- Carries the idler bearing on the back of a servo, in line with the servo's output, so that a fork can hold the joint at both ends.
- Datum: the servo's axis on its flat back, z away from the servo.
- Servo: 54 mm square with a centring recess 30 mm across and 3 mm deep. M3 threads 6 mm deep at (±23, ±15).
- Bearing: 25 × 32 × 4 mm. Its inner ring is pressed on a turning disc with a 48 mm flange, 3.5 mm thick. Disc and bearing are slid in by hand.
- The fork's cheek lies at z = 9.
- Plugs reach the servo through the middle, up to 10.0 mm from the axis.
- Load: about 220 N across the axis. The servo takes the thrust.
- 20 a year, indoors.

Alignment comes first: any offset between this bearing and the output loads both. A spigot of 29.96 mm centres the plate in the 30 mm recess. It is 2 mm high, so it stays 1 mm clear of the recess floor and the plate sits on the servo's back.

The plate is 6061, milled from both sides. At 5 mm thick it leaves 4 mm to the cheek: 0.5 mm of gap and the disc's 3.5 mm flange.

The seat is 32.02 mm across, so the outer ring slides in. It is 4.2 mm deep, and with the bearing flush 0.2 mm stays free under it; the ring floats and takes no thrust. The pressure is only 220 / (32 × 4) = 1.7 MPa.

A 28 mm opening passes the plugs. The screw heads lie 0.6 mm outside the disc's flange.

The part in CadQuery (millimetres):

```python
"""Large idler plate. Its spigot centres it in the recess of the servo's back; the bearing floats in its seat, clear of the floor."""

import cadquery as cq

BOTH = (-1, 1)


def corners(x, y):
    return [(i * x, j * y) for i in BOTH for j in BOTH]


M3_CLEAR = 3.4
LEAD_IN = 0.5
PILOT_PLAY = 0.04
SEAT_PLAY = 0.02
IDLER_PLATE, IDLER_FLOOR, IDLER_SPIGOT, SPIGOT_WALL = 5, 0.8, 2, 1

side, edge = 54, 1.5
idler_screws = corners(23, 15)
bearing = (25, 32)
recess = 30

seat = bearing[1] + SEAT_PLAY  # of the thin ball bearing

result = (
    cq.Workplane("XY")
    .box(side, side, IDLER_PLATE, centered=(True, True, False))
    .edges("|Z")
    .chamfer(edge)
    # spigot
    .faces("<Z")
    .workplane()
    .circle((recess - PILOT_PLAY) / 2)
    .extrude(IDLER_SPIGOT)
    .edges("<Z")
    .chamfer(LEAD_IN)
    # bore and bearing seat
    .faces(">Z")
    .workplane()
    .cboreHole(recess - 2 * SPIGOT_WALL, seat, IDLER_PLATE - IDLER_FLOOR)
    .edges(">Z and %CIRCLE")
    .chamfer(LEAD_IN)
    # screw holes
    .faces(">Z")
    .workplane()
    .pushPoints(idler_screws)
    .hole(M3_CLEAR)
)
```
